Eight heavy leads lie coiled in the foot of a cabinet until it is installed. One cross bar holds all eight in their lanes, and a second, just like it, holds the two that come from further back; this is one bar.
- It spans 296 mm between the inner faces of two side rails.
- The leads run across it at right angles, 100 mm above the floor. The deck below is at 72 mm.
- Each lead is 18.4 mm thick. The lanes are 28 mm apart, four on each side of the middle.
- Every lead is held by its own cable tie, 4.8 mm wide and 1.2 mm thick, and must come free when that tie is cut.
- Load: all the cabinet's cable weighs about 32 kg, so take 320 N spread along the bar.
- Indoors, with 1,000 bars needed a year.

A cable tie needs an opening on each side of its lead. Neighbours can share one, so nine slots at 28 mm pitch serve eight leads. Each slot is 10 mm long, because two ties side by side take 2 x 4.8 = 9.6 mm. At 4 mm wide it stays 2.8 mm clear of the lead.

The bar is a channel of 2 mm S235 steel, 40 mm wide, laser cut and folded. It is welded between the rails and powder coated with the frame. Its 15 mm lips point down, so the leads lie on a smooth top and 13 mm stays free above the deck.

The lips give the strength. With 320 N spread over 296 mm the bending moment is 320 x 296/8 = 11,800 N mm. At the slot in the middle the section modulus is about 220 mm³, which gives 54 MPa.

CAD program (FreeCAD, mm):

```python
"""Tie bar. z = 0 is its top, on which the leads lie, 100 mm above the floor."""

import FreeCAD as App
import Part
from FreeCAD import Vector

WIDTH = 300
SIDE_X = WIDTH / 2
RAIL_T = 2
TIE_BAR, TIE_BAR_LIP, TIE_SLOT, TIE_SLOT_R, LANE = 40, 15, (4, 10), 1.5, 28  # a slot on each side of every cable
LANES = 8  # one for each UPS lead
TIE_XS = [(k - LANES / 2) * LANE for k in range(LANES + 1)]
THROUGH = 2500


def round_top_bar(half_length, width, top, r):
    """Bar along X from the lip ends up to top, with its two long top edges rounded."""
    bar = Part.makeBox(2 * half_length, width, TIE_BAR_LIP + top, Vector(-half_length, -width / 2, -TIE_BAR_LIP))
    edges = [e for e in bar.Edges if abs(e.CenterOfMass.z - top) < 1e-6 and abs(e.CenterOfMass.x) < 1e-6]
    return bar.makeFillet(r, edges)


def windows(spots, w, h, r, reach=THROUGH):
    """Rectangular openings that go reach to both sides of the XY plane."""
    opening = Part.makeBox(w, h, 2 * reach, Vector(-w / 2, -h / 2, -reach))
    opening = opening.makeFillet(r, [e for e in opening.Edges if e.BoundBox.ZLength > reach])
    return [opening.translated(Vector(x, y, 0)) for x, y in spots]


def cross_channel():
    half_length = SIDE_X - RAIL_T
    outer = round_top_bar(half_length, TIE_BAR, 0, 2 * RAIL_T)
    inner = round_top_bar(half_length, TIE_BAR - 2 * RAIL_T, -RAIL_T, RAIL_T)
    return outer.cut(inner)


def make_tie_bar():
    bar = cross_channel()
    return bar.cut(windows([(x, 0) for x in TIE_XS], *TIE_SLOT, r=TIE_SLOT_R))


result = make_tie_bar()
Part.show(result)
```
